Where a flat lead of three 1.5 mm cores leaves a small outdoor servo, something must seal the hole, hold against a tug and keep the lead from kinking. With the case's end face as x = 0, outward positive, and the base as z = 0, the notch is 5.8 mm wide, its top is at z 5.3 and the wall is 1.5 mm thick. It is open below until a cover closes it, at z 1.95 for the outer 0.98 mm and z 2.8 behind that. The cover's sealing ring, a 0.6 mm cord, is squeezed into the inner 0.48 mm of that step. Inside there is 1.1 mm between the wall and a circuit board's edge; the lead passes the end face at z 3.9. 10,000 a year.

Sealing and bending both want a soft piece, so it is moulded in silicone round a core that leaves the lead's passage.

The neck is 6 mm wide in the 5.8 mm notch and 0.1 mm oversize above and below, so closing the cover squeezes it on all sides. A stepped foot, 0.5 mm thick, stands on the cover's rim in front of the sealing ring. The ring presses on it more lightly than on the case to either side, since the foot is soft and has only the flange behind it. This is the seal's weak spot, and a closed servo has to be sprayed with water to show that it keeps dry there.

Outside, a flange of 8.4 x 4 mm and 1.3 mm thick covers the notch. Inside, a 1 mm thick hook rises to z 6.5, 1.2 mm above the notch, and holds against a tug; it fits the 1.1 mm in front of the board.

A sleeve 3.9 mm long tapers from 6 x 3 to 5.5 x 2.6 mm, so the lead's bend is spread out. The passage is three 1.4 mm holes joined by a 0.7 mm web, tight on the 1.5 mm cores, and it slopes down 5° outward. Above and below the two lines where the cores touch, the web leaves four gaps of about 0.17 x 0.35 mm, and the squeeze alone would let the lead slip. So the lead is glued in along the passage with neutral-cure silicone adhesive, which fills the gaps and passes a tug on to the hook.

The model, in FreeCAD:

```python
"""Grommet."""

import math
import FreeCAD as App
import Part
from FreeCAD import Vector

BOTTOM_JOINT = 2
SEAM = 0.05  # the covers seat on their spigots and leave this hairline
WALL, RIM = 1.5, 0.5
BOTTOM_SEAT = 2.8
CORE_D, LEAD_Z, LEAD_DROOP = 1.5, 3.9, 5
NOTCH_W, NOTCH_TOP = 5.8, 5.3
FLANGE_W, FLANGE_BOTTOM, FLANGE_TOP, FLANGE_T, FLANGE_R = 8.4, 1.6, 5.6, 1.3, 0.8
SLEEVE_L, SLEEVE_W, SLEEVE_H, SLEEVE_TIP_W, SLEEVE_TIP_H = 3.9, 6, 3, 5.5, 2.6
HOOK_T, HOOK_TOP = 1, 6.5  # inner flange of the grommet
GRIP, LEAD_WEB = 0.1, 0.7  # the grommet is tight in its notch and on the lead


def rounded_rectangle(x, z, w, h, r):
    """A rounded outline square to x, centred on height z."""
    arcs = []
    for sy, sz, start in ((1, 1, 0), (-1, 1, 90), (-1, -1, 180), (1, -1, 270)):
        centre = Vector(x, sy * (w / 2 - r), z + sz * (h / 2 - r))
        angles = [math.radians(start + a) for a in (0, 45, 90)]
        arcs.append([centre + Vector(0, r * math.cos(a), r * math.sin(a)) for a in angles])
    edges = []
    for i, points in enumerate(arcs):
        edges.append(Part.Arc(*points).toShape())
        edges.append(Part.LineSegment(points[2], arcs[(i + 1) % 4][0]).toShape())
    return Part.Wire(edges)


LEAD_WAY = Vector(math.cos(math.radians(LEAD_DROOP)), 0, -math.sin(math.radians(LEAD_DROOP)))


def lead_z(x):
    """Height of the lead in the grommet, x from the case's end face."""
    return LEAD_Z + x * LEAD_WAY.z / LEAD_WAY.x


def lead_passage(length):
    r = (CORE_D - GRIP) / 2
    h = LEAD_WEB / 2
    c = math.sqrt(r**2 - h**2)  # where the web meets a core, from the core's axis

    def at(y, z):
        return Vector(-length, y, z)

    outline = [
        Part.LineSegment(at(-CORE_D + c, h), at(-c, h)),
        Part.Arc(at(-c, h), at(0, r), at(c, h)),
        Part.LineSegment(at(c, h), at(CORE_D - c, h)),
        Part.Arc(at(CORE_D - c, h), at(CORE_D + r, 0), at(CORE_D - c, -h)),
        Part.LineSegment(at(CORE_D - c, -h), at(c, -h)),
        Part.Arc(at(c, -h), at(0, -r), at(-c, -h)),
        Part.LineSegment(at(-c, -h), at(-CORE_D + c, -h)),
        Part.Arc(at(-CORE_D + c, -h), at(-CORE_D - r, 0), at(-CORE_D + c, h)),
    ]
    passage = Part.Face(Part.Wire([g.toShape() for g in outline])).extrude(Vector(2 * length, 0, 0))
    passage.rotate(Vector(0, 0, 0), Vector(0, 1, 0), LEAD_DROOP)
    passage.translate(Vector(0, 0, LEAD_Z))
    return passage


def box_behind(x, top, length, height):
    """A box as wide as the notch, that ends at x and at the height top."""
    width = NOTCH_W + 2 * GRIP
    return Part.makeBox(length, width, height, Vector(x - length, -width / 2, top - height))


def grommet_body():
    """The grommet without the lead's passage; x = 0 is the case's end face."""
    flange = Part.Face(
        rounded_rectangle(0, (FLANGE_BOTTOM + FLANGE_TOP) / 2, FLANGE_W, FLANGE_TOP - FLANGE_BOTTOM, FLANGE_R)
    ).extrude(Vector(FLANGE_T, 0, 0))
    sections = []
    for x, w, h in ((FLANGE_T, SLEEVE_W, SLEEVE_H), (FLANGE_T + SLEEVE_L, SLEEVE_TIP_W, SLEEVE_TIP_H)):
        sections.append(rounded_rectangle(x, lead_z(x), w, h, 0.4 * h))
    sleeve = Part.makeLoft(sections, True, False)
    # Neck, a foot that closes the rim, and the inner flange
    parts = [sleeve]
    for length, floor in ((WALL, BOTTOM_SEAT), (RIM, BOTTOM_JOINT - SEAM)):
        parts.append(box_behind(0, NOTCH_TOP + GRIP, length, NOTCH_TOP - floor + 2 * GRIP))
    parts.append(box_behind(-WALL, HOOK_TOP, HOOK_T, HOOK_TOP - BOTTOM_SEAT + GRIP))
    return flange.multiFuse(parts).removeSplitter()


grommet = grommet_body().cut(lead_passage(2 * SLEEVE_L)).removeSplitter()

result = grommet
Part.show(result)
```
